- Carries the signal socket on the side of a valve's drive housing and hides its four leads.
- Datum: the socket's axis on the housing's flat side; y across, z up, heights outward.
- Housing: M3 threads at y ±16.5, z ±14.2. The leads leave a slot at y 17, 4.2 wide and 11 tall.
- Socket: 28 mm round flange; a 14.5 mm neck reaching 4 mm behind its seat, with solder cups 4 mm further; two M3 x 12 screws at y ±15.5 through ears 4.5 thick.
- The housing's side is 48 mm wide.
- 24 V, 0.1 A, 50 °C, and up to 120 °C while the valve is baked; only plugging forces.
- 400 a year.

The leads come out 17 mm to one side of the socket, so the base needs a hidden room between the two. A recess of 38 x 16 mm, 4.4 mm deep, in the back spans from the slot to the 15 mm hole for the socket's neck.

Acetal insulates, needs no coating and mills quickly; 400 a year do not call for a mould. It melts at about 165 °C and bears 120 °C for the hours of a bake, but it creeps under the screws when hot, so they are checked for tightness after the first one.

The middle band is 12 mm thick, which leaves 4 mm behind the solder cups. Over the recess 7.6 mm of plastic remains, just enough for the 7.5 mm of thread on the socket's screws.

Above and below the 22 mm band the base is stepped down to 8.5 mm. M3 x 14 screws then reach 5.5 mm into the housing, and their heads stay below the band's face. Overall it measures 41 x 35 mm and stays within the housing's side.

The part in CadQuery (millimetres):

```python
"""Connector base. The housing's side is the plane x = 0; outward is -x."""

import cadquery as cq

BASE_T = 12
BASE_W = 41
BASE_H = 35
BASE_EAR_T = 8.5
BASE_BAND = 22
BASE_SCREWS = [(y, z) for y in (-16.5, 16.5) for z in (-14.2, 14.2)]
BASE_ROOM, BASE_ROOM_DEPTH, BASE_HOLE = (38, 16, 3.2), 4.4, 15
SOCKET_SCREW_Y = 15.5
CLEAR = {3: 3.4, 4: 4.5, 5: 5.5, 6: 6.6}

room_w, room_h, room_r = BASE_ROOM
room = (
    cq.Workplane("YZ")
    .rect(room_w, room_h)
    .extrude(-BASE_ROOM_DEPTH)
    .edges("|X")
    .fillet(room_r)
)

base = (
    cq.Workplane("YZ")
    .rect(BASE_W, BASE_H)
    .extrude(-BASE_EAR_T)
    .union(cq.Workplane("YZ").rect(BASE_W, BASE_BAND).extrude(-BASE_T))
    .cut(room)
    .pushPoints([(0, 0)])
    .hole(BASE_HOLE, BASE_T)
    .pushPoints(BASE_SCREWS)
    .hole(CLEAR[3], BASE_T)
    .pushPoints([(s * SOCKET_SCREW_Y, 0) for s in (-1, 1)])
    .hole(3, BASE_T)
)

result = base
```
